- The fixed internal gear of a 9:1 planetary stage in a robot joint.
- It meshes with three hardened planets: 42 teeth, module 0.6, 20°, profile shift -0.4, 13 mm wide, centres 16.2 mm off the axis. The sun has 12 teeth.
- Datum: the rear seat in an aluminium hub. The planets run from 0.1 to 13.1 mm in front of it; the next part starts at 13.7 mm.
- The hub's bore is Ø62. Its wall is 2 mm thick up to 6.8 mm from the seat and grows to an outside of Ø68.6 in front of that. The thicker part may still be machined.
- Peak torque 49 N m, reversing, or 566 N at each planet.
- The hub runs at up to 95 °C. Grease lubricated.
- 1,500 a year.

12 + 2 x 42 gives 96 teeth, and the planets' shift of -0.4 carries over to the ring. The body is 13.5 mm long, so the planets stay within its teeth.

A press fit alone won't hold. From 20 to 95 °C the aluminium bore outgrows the steel by 11e-6 x 62 x 75 = 0.05 mm, and the press is only 0.06. So six lugs of radius 2.2 take the torque, 263 N each. They occupy only the front 5.2 mm, where the hub has wall to spare.

The first 3.8 mm of the body is Ø61.9 and guides the ring in. A short ramp then leads to the Ø62.06 press.

Under the tooth roots the rim is only some 1.7 mm thick and would warp in case hardening. I use 42CrMo4 already tempered to 30 HRC, turn it, mill the lugs, broach the teeth and finish the ring by grinding. The addendum is short, 0.7 module, to stay off the planets' root fillets.

CAD program (CadQuery, mm):

```python
"""Ring gear."""

from math import acos, cos, degrees, hypot, pi, radians, sin, tan
import cadquery as cq

lead_in = 0.3
module, pressure_angle, shift, thinning = 0.6, 20, 0.4, 0.035
ring_addendum = 0.7
ring_teeth = 96
ring_od, ring_w, ring_press, ring_nose_l, ring_nose_play, ring_ramp = 62, 13.5, 0.06, 3.8, 0.1, 0.5
lug_count = 6
lug_r = 2.2
lug_t = 5.2
lug_fillet = 1.8
lug_rim_d = 61.8


def polar(r, angle):
    return r * cos(radians(angle)), r * sin(radians(angle))


def flank(teeth, x, thinner, r_from, r_to):
    """(radius, half angle of the tooth) along an involute."""
    alpha, r = radians(pressure_angle), module * teeth / 2
    base, inv = r * cos(alpha), lambda a: tan(a) - a
    half = (module * (pi / 2 + 2 * x * tan(alpha)) - thinner) / (2 * r) + inv(alpha)
    start = max(base, r_from)
    return [(q, degrees(half - inv(acos(base / q)))) for q in (start + (r_to - start) * (k / 5) ** 1.5 for k in range(6))]


def gear_radii(teeth, x, inner=1.25, outer=1):
    return module * (teeth / 2 + x - inner), module * (teeth / 2 + x + outer)


def gear_plan(teeth, x, thinner, radii):
    """Involute teeth, the first on +X."""
    (root, tip), step = radii, 360 / teeth
    side = flank(teeth, x, thinner, root, tip)
    plan = cq.Workplane("XY").moveTo(*polar(root, -side[0][1]))
    for k in range(teeth):
        mid = k * step
        plan = (
            plan.spline([polar(r, mid - half) for r, half in side[1:]], includeCurrent=True)
            .threePointArc(polar(tip, mid), polar(tip, mid + side[-1][1]))
            .spline([polar(r, mid + half) for r, half in side[-2::-1]], includeCurrent=True)
            .threePointArc(polar(root, mid + step / 2), polar(root, mid + step - side[0][1]))
        )
    return plan.close()


ring_radii = gear_radii(ring_teeth, -shift, inner=ring_addendum, outer=1.25)
nose_r = (ring_od - ring_nose_play) / 2
press_r = (ring_od + ring_press) / 2

body = (
    cq.Workplane("XZ")
    .polyline([
        (0, 0),
        (nose_r - lead_in, 0),
        (nose_r, lead_in),
        (nose_r, ring_nose_l),
        (press_r, ring_nose_l + ring_ramp),
        (press_r, ring_w - lug_t),
        (0, ring_w - lug_t),
    ])
    .close()
    .revolve(360, (0, 0, 0), (0, 1, 0))
)

# The ring gear's rim with the lugs that take its torque.
lugs = (
    cq.Workplane("XY", origin=(0, 0, ring_w - lug_t))
    .circle(lug_rim_d / 2)
    .extrude(lug_t)
    .polarArray(ring_od / 2, 0, 360, lug_count)
    .circle(lug_r)
    .extrude(lug_t)
    .edges("|Z")
    .filter(lambda e: hypot(e.Center().x, e.Center().y) < lug_rim_d / 2 + 0.01)
    .fillet(lug_fillet)
)

bore = (
    gear_plan(ring_teeth, -shift, -thinning, ring_radii)
    .extrude(ring_w)
    .rotate((0, 0, 0), (0, 0, 1), 180 / ring_teeth)
)

result = body.union(lugs).cut(bore)
```
